Thirteen steel splitters cut the arc of a 277 V miniature circuit breaker into short pieces of about 30 V each, and this part, one on each side of the stack and 400,000 a year in all, keeps them upright, evenly spaced and insulated from each other. From the stack's centre, the splitters stand at 1.8 mm pitch over 21.6 mm, are 0.76 mm thick, and end sideways in shoulders at 5.7 mm, from which a tab 4 mm high sticks out at mid-height; the case wall is at 7.5 mm, and 0.6 mm of that room is needed for the tabs' finished ends. The pocket around it is 14.2 mm high and reaches 12.5 mm to the front and 13.3 mm to the rear, and the part meets the edge of the arc during faults of up to 10 kA, otherwise -25 to 55 °C.

Metal would join all thirteen splitters into one conductor, and the arc would no longer be divided. Vulcanised fibre insulates, doesn't melt in the arc as a thermoplastic would, and is punched from strip at low cost.

The cheek is a flat plate, 24.5 x 14 x 1 mm, with 0.5 mm corner radii. It fills the pocket's height with 0.2 mm to spare, and so helps to place the whole stack.

Thirteen slots at 1.8 mm pitch take the tabs. Each is 0.86 x 4.1 mm, 0.1 mm larger than the tab both ways, so that all thirteen enter together. The webs between them are 0.94 mm wide, about one thickness, which still punches cleanly; the two ends keep 1.0 mm.

The splitters' shoulders rest on the inner face, and the tabs are spread over the outer one. With 1 mm of fibre and 0.6 mm of tab, 0.2 mm remains to the case wall. The plate is symmetrical, so it fits either side and either way up.

The model, in FreeCAD:

```python
"""Chute cheek, lying flat: X runs along the stack, Y up, Z sideways.
The origin is the plate's own middle, 6.2 mm to the side of the stack's centre."""

import FreeCAD as App
import Part
from FreeCAD import Vector

PLAY = 0.1
SPLITTERS = 13
SPLITTER_PITCH = 1.8
SPLITTER_T = 0.76
CHUTE_L = 24.5
CHUTE_H = 14
CHEEK_T = 1
TAB = 4
SLOT = (SPLITTER_T + PLAY, TAB + PLAY)

part = Part.makeBox(CHUTE_L, CHUTE_H, CHEEK_T,
                    Vector(-CHUTE_L / 2, -CHUTE_H / 2, -CHEEK_T / 2))
corners = [e for e in part.Edges if abs(e.CenterOfMass.z) < 1e-6]
part = part.makeFillet(0.5, corners)

slots = []
for i in range(SPLITTERS):
    x = (i - (SPLITTERS - 1) / 2) * SPLITTER_PITCH
    slots.append(Part.makeBox(SLOT[0], SLOT[1], CHEEK_T + 2,
                              Vector(x - SLOT[0] / 2, -SLOT[1] / 2, -CHEEK_T / 2 - 1)))

result = part.cut(slots)
Part.show(result)
```
